An encoder rides on the end of a motor shaft with bearings of its own. This part ties its body to the motor's rear shield: the body must follow the shaft but must not turn.

Centre on the shaft axis:
- Encoder body: two M3 threads at (±22, 0), each in a pad 8 mm wide that starts 18.6 mm from the axis; the face round the pads lies 1 mm back, so that the body touches this part at the pads only. A 26 mm hub stands 3 mm beyond the pads toward the motor.
- Shield: two M3 threads at (0, ±32) in a flat face, which has a recess 56 mm in diameter and 4 mm deep.
- Shaft run-out 0.02 mm each way, at up to 3,000 rpm; slow end movement 0.1 mm.
- One count is 0.036 degrees; the body must hold its angle well inside that.
- After fitting, the body's angle must be adjustable by at least 5 degrees each way.
- 3,000 a year.

The part has to be soft in three directions and stiff about the axis. A flat piece does this with a floating frame on four slim links. Two links bend along X and carry the body; the other two bend along Y and go to the shield. Any twist pulls and pushes the links along their length, where they are stiff.

Each link is 1 mm wide and 28 mm long, with its screw ear in the middle, so 10.8 mm is free on either side. At 0.02 mm of run-out a link sees 3 × 193,000 × 1 × 0.02 / 10.8² = 99 MPa, low for hard 301 strip. The strip is 0.4 mm thick and laser cut, with no bends.

The frame is 54.4 mm across and floats over the recess; only the shield's ears reach beyond it. Those ears have arc slots that give 6 degrees each way. The centre hole is 29 mm, which leaves 1.5 mm round the hub.

The model, in CadQuery:

```python
"""Encoder spring. A floating frame on four slim links. The base's two links bend along X and the shield's two along Y, so the encoder follows
the shaft's run-out and end float, and cannot turn. The shield's ears have arc slots, to trim the phase."""

import math

import cadquery as cq

CLEAR = {3: 3.4, 4: 4.5, 5: 5.5, 6: 6.6, 8: 9}
SPRING_SCREW_R = 32
SPRING_T, SPRING_D, SPRING_BORE, SPRING_EAR_R, BASE_SCREW_R = 0.4, 54.4, 29, 3.2, 22
SPRING_FRAME, LINK_W, LINK_HALF, TRIM = 18, 1, 14, 6        # half the floating frame; its links; degrees of trim each way in the slots
BASE_SCREWS = [(BASE_SCREW_R, 0), (-BASE_SCREW_R, 0)]


def arc_slot(angle, width):
    def at(r, a):
        return r * math.cos(math.radians(a)), r * math.sin(math.radians(a))

    inner, outer = SPRING_SCREW_R - width / 2, SPRING_SCREW_R + width / 2
    return (
        cq.Workplane("XY")
        .moveTo(*at(inner, angle - TRIM))
        .threePointArc(at(inner, angle), at(inner, angle + TRIM))
        .tangentArcPoint(at(outer, angle + TRIM), relative=False)
        .threePointArc(at(outer, angle), at(outer, angle - TRIM))
        .tangentArcPoint(at(inner, angle - TRIM), relative=False)
        .close()
        .extrude(SPRING_T)
    )


spring = cq.Workplane("XY").circle(SPRING_D / 2).circle(SPRING_BORE / 2).extrude(SPRING_T)
for start, width in ((SPRING_FRAME, BASE_SCREW_R - LINK_W / 2 - SPRING_FRAME), (BASE_SCREW_R + LINK_W / 2, SPRING_D)):
    window = (
        cq.Workplane("XY")
        .box(width, 2 * LINK_HALF, SPRING_T, centered=(False, True, False))
        .edges("|Z")
        .fillet(0.5)
        .translate((start, 0, 0))
    )
    for angle in (0, 90, 180, 270):
        spring = spring.cut(window.rotate((0, 0, 0), (0, 0, 1), angle))

spring = spring.union(cq.Workplane("XY").pushPoints(BASE_SCREWS).circle(SPRING_EAR_R).extrude(SPRING_T))
arm = cq.Workplane("XY").box(
    SPRING_SCREW_R - BASE_SCREW_R, 2 * SPRING_EAR_R, SPRING_T, centered=(False, True, False)
).translate((BASE_SCREW_R, 0, 0))
for angle in (90, 270):
    spring = (
        spring.union(arm.rotate((0, 0, 0), (0, 0, 1), angle))
        .union(arc_slot(angle, 2 * SPRING_EAR_R))
        .cut(arc_slot(angle, CLEAR[3]))
    )
spring = spring.cut(cq.Workplane("XY").pushPoints(BASE_SCREWS).circle(CLEAR[3] / 2).extrude(SPRING_T))

result = spring
```
